Design the disc that slices roast meat from a turning cone. It spins at 3,000 rpm on a spindle with an 11.95 mm pilot and a 32 mm flange behind it, held by a screw with a 20 mm head. A 3 mm pin, 11.5 mm from the axis, drives it with up to 0.65 N m. The plate behind reaches 44 mm below the axis, and the disc must cut well below that; a guard leaves 71.5 mm of room above the axis. Slice depth is measured to the disc's front face, and the meat presses on it with 20 N. It meets hot fat, salt and daily washing. 150 a year are needed for new machines.

An edge in salt and fat must be hard and still not rust, so I choose stainless steel 420, laser-cut, hardened, ground and then passivated. Hardening warps a thin disc, so both faces are left oversize and ground afterwards, together with the bevel.

The diameter is 140 mm. That leaves 1.5 mm to the guard and puts the edge 26 mm below the plate behind. The rim runs at 22 m/s.

It is 2 mm thick. The front face is flat out to the edge, since slice depth is measured there. The only bevel is at the back: 12 degrees, 9.4 mm wide.

The 12.2 mm bore centres it on the pilot. A 3.3 mm hole takes the pin, which pushes with 0.65 / 0.0115 = 57 N, so one pin is enough.

CAD program (OpenSCAD, mm):

```openscad
// Blade.

$fn = 360;

BLADE_D = 140;
BLADE_T = 2;
BLADE_BEVEL = 12;
BORE_D = 12.2;
PIN_D = 3.3;
PIN_X = 11.5;
eps = 0.01;

module hole(d) {
    translate([0, 0, -BLADE_T - eps])
        cylinder(d = d, h = BLADE_T + 2 * eps);
}

difference() {
    translate([0, 0, -BLADE_T])
        cylinder(d1 = BLADE_D - 2 * BLADE_T / tan(BLADE_BEVEL), d2 = BLADE_D, h = BLADE_T);
    hole(BORE_D);
    translate([PIN_X, 0, 0])
        hole(PIN_D);
}
```
